The moving end of a horizontal drag chain has to be held to a travelling foot plate. From the foot's top, its middle line and the back of an upright that stands on it, the plate has two M5 threads 43 mm left, at 10 and 30 mm behind the upright. The chain's end piece is 46 mm wide and sits with its underside 48.5 mm up and its middle 97 mm left; it takes two M4 fasteners 18 mm apart across the chain, 23 mm behind the upright. Another part begins 82 mm above the foot. A screw head 10 mm across and 6 mm high stands on the foot, 63 mm left and 21 mm behind the upright. Allow 50 N from the chain in any direction, acting 15 mm above that underside, at up to 500 mm/s, and plan for 200 a year.

Chain and foot are at different heights and side by side, so a strip with two opposite bends joins them: a short foot, an upright web and a shelf at 48.5 mm. It is laser-cut from 3 mm stainless steel 304 and 38 mm long, starting 1 mm behind the upright. The web's outer face is 57 mm left, 1 mm clear of the screw head on the foot.

The shelf runs out to 120 mm from the middle line, the full width of the chain's end. A slanting pull, outward and down, is the worst, as it acts 63.5 mm above the foot and 41.5 mm outside the web's middle. At the web's lower bend it gives 50 × √(63.5² + 41.5²) / (38 × 3² / 6) = 67 N/mm², which 3 mm sheet takes easily.

Two 5.5 mm holes in the foot take the M5 screws. The shelf has 4 mm holes for pressed-in M4 studs, so the chain's nuts are tightened from above.

CAD program (CadQuery, mm):

```python
"""Base chain bracket. Stands on the foot plate and carries the base chain's moving end.

x = 0 is the foot's middle line, z = 0 its top, and y = 0 lies 1 mm behind the upright's back.
"""

import cadquery as cq

CLEARANCE = {3: 3.4, 4: 4.5, 5: 5.5, 6: 6.6}
BASE_CARRIAGE_AT = 562
BASE_WING_TOP = 89
FOOT_T = 14
BASE_BRACKET_SCREWS = (74, 94)
BASE_BRACKET_SCREW_X = -43
COLUMN_Z = BASE_WING_TOP + FOOT_T
CHAIN_STUD_AT = 40
CHAIN_STUDS = 18
TRAY_T = 1.5
BRACKET_T = 3
BASE_CHAIN_X = -97
BASE_CHAIN_TO = 689
BASE_CHAIN_R = 75
BASE_BRACKET_Y, BASE_BRACKET_L, BASE_BRACKET_X, BASE_BRACKET_TIP = 627, 38, -54, -120
SIDES = (-1, 1)


def across(centre):
    return [centre + s * CHAIN_STUDS / 2 for s in SIDES]


STUD_D = 4
BASE_CHAIN_DECK = TRAY_T + 2 * BASE_CHAIN_R
BASE_BRACKET_END = BASE_BRACKET_SCREW_X + 9
BASE_BRACKET_BACK = BASE_BRACKET_X - BRACKET_T
BASE_BRACKET_TOP = BASE_CHAIN_DECK - COLUMN_Z
BASE_BRACKET_STUDS = [(x, BASE_CHAIN_TO - CHAIN_STUD_AT - BASE_BRACKET_Y) for x in across(BASE_CHAIN_X)]

bracket = (
    cq.Workplane("XZ")
    .polyline([
        (BASE_BRACKET_END, 0),
        (BASE_BRACKET_BACK, 0),
        (BASE_BRACKET_BACK, BASE_BRACKET_TOP - BRACKET_T),
        (BASE_BRACKET_TIP, BASE_BRACKET_TOP - BRACKET_T),
        (BASE_BRACKET_TIP, BASE_BRACKET_TOP),
        (BASE_BRACKET_X, BASE_BRACKET_TOP),
        (BASE_BRACKET_X, BRACKET_T),
        (BASE_BRACKET_END, BRACKET_T),
    ])
    .close()
    .extrude(-BASE_BRACKET_L)
)

# the bends, with an inside radius of one thickness
for x, z, radius in (
    (BASE_BRACKET_BACK, 0, 2 * BRACKET_T),
    (BASE_BRACKET_X, BRACKET_T, BRACKET_T),
    (BASE_BRACKET_BACK, BASE_BRACKET_TOP - BRACKET_T, BRACKET_T),
    (BASE_BRACKET_X, BASE_BRACKET_TOP, 2 * BRACKET_T),
):
    corner = cq.selectors.NearestToPointSelector((x, BASE_BRACKET_L / 2, z))
    bracket = bracket.edges("|Y").edges(corner).fillet(radius)

screw_holes = (
    cq.Workplane("XY")
    .pushPoints([(BASE_BRACKET_SCREW_X, BASE_CARRIAGE_AT + y - BASE_BRACKET_Y) for y in BASE_BRACKET_SCREWS])
    .circle(CLEARANCE[5] / 2)
    .extrude(BRACKET_T)
)
stud_holes = (
    cq.Workplane("XY", origin=(0, 0, BASE_BRACKET_TOP))
    .pushPoints(BASE_BRACKET_STUDS)
    .circle(STUD_D / 2)
    .extrude(-BRACKET_T)
)

result = bracket.cut(screw_holes).cut(stud_holes)
```
